Carry a 6.4 kg battery pack, 190 × 194 × 72 mm, on a carriage that shifts it along a hull to tilt the vehicle. Weight that moves with the pack helps. Ten a year.

The carriage's top lies 40 mm below the axis of a 230 mm bore. Under it four rail blocks take M3 screws on patterns 20 mm across and 15 mm along, centred 58 mm to each side, 67.5 mm ahead of your middle and 83 mm behind it. The pack sits on foam squeezed to 3 mm and needs 5.5 mm all round for side pads. A lid drops in between the sides, its top 84 mm above the carriage, with M3 screws from outside at ±35 mm along and 63 mm up. The trim screw pushes and pulls a bar on the aft end, 190 N at most, through two M3 screws at ±81 mm, 21 mm up. The bar stands 30 mm high on the carriage, and the trim screw's axis runs 32 mm below the carriage's top. The pack must lift straight out.

Pack plus pads gives an inside of 201 × 205 mm. An open tray like that is one laser-cut blank with four folds. I make it in 3 mm stainless 304. Its 2.6 kg or so would be a fault elsewhere; here it moves with the pack and adds to the tilt.

The thickness also gives the aft wall six turns of M3 thread for the bar's screws. The trim screw pulls 62 mm below the bar's top edge and they hold it only 9 mm below that edge, so with no help from the carriage each takes up to 190 × 62 / 9 / 2 = 654 N. A stainless M3 screw of class 70 yields at about 2.2 kN, so they hold.

Outside it measures 207 × 211 mm and stands 86 mm high, 2 mm above the lid. The upper corners then lie √(103.5² + 46²) = 113.3 mm from the hull's axis, 1.7 mm inside the bore, so neither width nor height can grow much.

The corners are cut back near the floor to let the folds form, and the walls widen above that to close them. Sixteen floor holes take the rail blocks' screws. No flange projects inwards, so the pack comes straight up.

The part in CadQuery (millimetres):

```python
"""Battery box."""

import cadquery as cq

CLEAR = {2: 2.4, 3: 3.4, 4: 4.5, 5: 5.5, 6: 6.6, 8: 9}
RAIL_X, RAIL_Z = 58, -61
BLOCK_TOP = 13
BLOCK_HOLES = (20, 15)
BLOCK_YS = (-104, 46.5)
DECK_T = 8
DECK_Z = RAIL_Z + BLOCK_TOP
BOX_W, BOX_L, BOX_H, SHEET_T, BEND_R = 207, 211, 86, 3, 3
BOX_Y, BOX_Z = -36.5, DECK_Z + DECK_T
BOX_RELIEF = 1.5
CROSS_SCREW = (81, 21)
CROSS_THREAD = 3
LID_SCREW_Y, LID_SCREW_Z = 35, 23
SIDES = (1, -1)  # port, starboard


def grid(width, length, x=0, y=0):
    return [(x + i * width / 2, y + j * length / 2) for i in SIDES for j in SIDES]


BLOCK_POINTS = [p for s in SIDES for y in BLOCK_YS for p in grid(*BLOCK_HOLES, s * RAIL_X, y - BOX_Y)]
BEND_OUT = BEND_R + SHEET_T
LID_POINTS = [(s * LID_SCREW_Y, LID_SCREW_Z - BOX_Z) for s in SIDES]
CROSS_POINTS = [(s * CROSS_SCREW[0], CROSS_SCREW[1]) for s in SIDES]
END_WALL_W = BOX_W - 2 * SHEET_T - 1


def folded(plane, width, height):
    """The section of a sheet that is folded to a U."""
    x = width / 2
    return (
        cq.Workplane(plane)
        .moveTo(-x, height)
        .lineTo(-x, BEND_OUT)
        .tangentArcPoint((BEND_OUT, -BEND_OUT))
        .lineTo(x - BEND_OUT, 0)
        .tangentArcPoint((BEND_OUT, BEND_OUT))
        .lineTo(x, height)
        .lineTo(x - SHEET_T, height)
        .lineTo(x - SHEET_T, BEND_OUT)
        .tangentArcPoint((-BEND_R, -BEND_R))
        .lineTo(-x + BEND_OUT, SHEET_T)
        .tangentArcPoint((-BEND_R, BEND_R))
        .lineTo(-x + SHEET_T, height)
        .close()
    )


foot = BEND_OUT + BOX_RELIEF
box = folded("XZ", BOX_W, BOX_H).extrude(BOX_L / 2 - BEND_OUT, both=True)
box = box.union(folded("YZ", BOX_L, BOX_H).extrude(BOX_W / 2 - BEND_OUT, both=True))

# above their reliefs the walls widen to close the corners
walls = cq.Workplane("XY", origin=(0, 0, foot))
box = box.union(
    walls.rarray(BOX_W - SHEET_T, 1, 2, 1).box(SHEET_T, BOX_L, BOX_H - foot, centered=(True, True, False))
)
box = box.union(
    walls.rarray(1, BOX_L - SHEET_T, 1, 2).box(END_WALL_W, SHEET_T, BOX_H - foot, centered=(True, True, False))
)

block_holes = cq.Workplane("XY").pushPoints(BLOCK_POINTS).circle(CLEAR[3] / 2).extrude(SHEET_T)
lid_holes = cq.Workplane("YZ").pushPoints(LID_POINTS).circle(CLEAR[3] / 2).extrude(BOX_W / 2, both=True)
cross_holes = (
    cq.Workplane("XZ", origin=(0, BOX_L / 2, 0))
    .pushPoints(CROSS_POINTS)
    .circle(CROSS_THREAD / 2)
    .extrude(SHEET_T)
)

result = box.cut(block_holes).cut(lid_holes).cut(cross_holes)
```
